A window in the nose of a robot's hull, 160 × 100 mm with 6 mm corners, is closed by a bolted panel that carries the motor controller. The joint between nose and panel must keep out rain, mud and hose water, and seal again after the panel has been off. A metal frame holds the two flat faces 2 mm apart; its own opening is 171.8 × 111.8 mm, centred on the window. The seal is glued to the nose and stays there when the panel comes off. The controller passes through the window and warms the panel. The yearly need is 40.

With the faces fixed at 2 mm, the seal has to be soft and thicker than that. Closed-cell EPDM foam of 3 mm is squeezed by a third, takes up small waves in the plates, and doesn't soak up water. A solid rubber ring squeezed as far would push the panel outward much harder.

The ring follows the window exactly, 160 × 100 mm inside, so nothing hangs into the controller's way. It is 5.5 mm wide, which makes it 171 × 111 mm outside and leaves 0.4 mm to the frame all round. Laser cutting from sheet gives it in one piece, without a joint that could leak, and needs no cutting die for so few.

The model, in build123d:

```python
"""Panel gasket."""

from build123d import *

FOAM_T, GASKET_W = 3, 5.5  # foam gaskets are drawn at their free thickness; a frame round each stops the screws at 2 mm
PANEL_WINDOW = (160, 100)
WINDOW_R = 6


def block(xs, ys, zs, radius=0, about=Axis.Z, mode=Mode.ADD):
    """A box between limits (one number: a centred size), with its edges along one axis rounded."""
    (x0, x1), (y0, y1), (z0, z1) = (sorted(v) if isinstance(v, tuple) else (-v / 2, v / 2) for v in (xs, ys, zs))
    box = Solid.make_box(x1 - x0, y1 - y0, z1 - z0, Plane((x0, y0, z0)))
    add(box.fillet(radius, box.edges().filter_by(about) if about else box.edges()) if radius else box, mode=mode)


def gasket_room(width, length, radius, play=0.4, mode=Mode.SUBTRACT):
    """What the gasket round an opening takes up."""
    margin = GASKET_W + play
    block(width + 2 * margin, length + 2 * margin, (0, FOAM_T), radius + margin, mode=mode)


def foam_gasket(width, length, radius):
    with BuildPart() as gasket:
        gasket_room(width, length, radius, 0, Mode.ADD)
        block(width, length, (0, FOAM_T), radius, mode=Mode.SUBTRACT)
    return gasket.part


result = foam_gasket(*PANEL_WINDOW, WINDOW_R)
```
